- Closes the bay of two AA cells in a toy for children under three; it may open only with a tool.
- Datum: middle of the bay on the door's seat; Y up, Z outward.
- Recess in the housing: 66.6 wide, from Y -25.3 to 28.8, 2 mm deep.
- Two windows at X ±18, 10.8 wide, lead under the recess's lower edge, where the wall's underside is at Z -0.4.
- M3 threaded insert at Y 21, 4 mm below the seat, under a round room 5.4 mm wide.
- The M3 x 10 screw must stay in the door when loosened, as a loose one could choke a child: a retaining washer, 5 mm wide and 0.5 mm thick, sits on its thread just above the insert.
- Cells: 14.5 mm, along X at Y ±7.5, tops at Z -1.
- The outside should be flush with the housing.
- Drops must not let the cells out.
- Yearly need: 50,000.

One screw is quick for parents, but it holds only one edge. Two tongues hold the other. They are 10 mm wide, reach 2 mm past the lower edge and lie 0.1 mm under the housing wall. The recess is 2.5 mm longer than the door needs. The loosened screw stays in the door and still reaches 4.5 mm below it, so the free edge is first lifted until the screw is out of its room; then the door slides up, the tongues come clear and it lifts off.

The plate is 66 x 51 mm and 2 mm thick, which makes it flush. A 3.3 mm hole at Y 21 passes the M3 screw, near the free edge, where it holds best.

Two ribs 0.9 mm high run over the cells and stop 0.1 mm above the largest ones, so a drop can't throw them off their contacts.

ABS is stiff enough for the thin tongues. The mould parts on the inner face and steps round the tongues, so it needs no slide.

The model, in OpenSCAD:

```openscad
// Battery door. Z = 0 is its inner face; the middle of the bay, the brief's datum, is at Y = 98 (BAY_Y)

$fn = 96;

THIN = 2;
DRAFT = 0.7;
CLEAR_R = 1.65;
HEAD_WALL = 2.4;
BAY_Y = 98;
CELL_Y = 7.5;
DOOR = [66, 51];
DOOR_R = 4;
DOOR_TONGUE_X = 18;
DOOR_SCREW_Y = BAY_Y + 21;
SIDES = [-1, 1];

door_y = BAY_Y + 0.5;
edge = door_y - DOOR[1] / 2;
drop = THIN - HEAD_WALL - 0.1;

function lean(height, draft = DRAFT) = abs(height) * tan(draft);

// A block of lx by ly at z0, which narrows toward z1.
module bar(lx, ly, z0, z1, at = [0, 0], draft = DRAFT) {
    d = lean(z1 - z0, draft);
    translate([at[0], at[1], z0])
        mirror([0, 0, z1 > z0 ? 0 : 1])
            linear_extrude(height = abs(z1 - z0), scale = [(lx - 2 * d) / lx, (ly - 2 * d) / ly])
                square([lx, ly], center = true);
}

// The door's plate, with rounded corners and drafted sides.
module plate() {
    hull()
        for (x = SIDES, y = SIDES)
            translate([x * (DOOR[0] / 2 - DOOR_R), door_y + y * (DOOR[1] / 2 - DOOR_R), 0])
                cylinder(h = THIN, r1 = DOOR_R, r2 = DOOR_R - lean(THIN));
}

difference() {
    union() {
        plate();
        for (x = [-DOOR_TONGUE_X, DOOR_TONGUE_X]) {
            bar(10, 4.6, drop, drop - 1.6, [x, edge + 0.3]);
            bar(10, 2.6, drop, 0, [x, edge + 1.3], draft = 0);
        }
        // ribs over the cells
        for (s = SIDES)
            bar(36, 1.2, 0, -0.9, [0, BAY_Y + s * CELL_Y]);
    }
    translate([0, DOOR_SCREW_Y, -1])
        cylinder(h = THIN + 2, r = CLEAR_R);
}
```
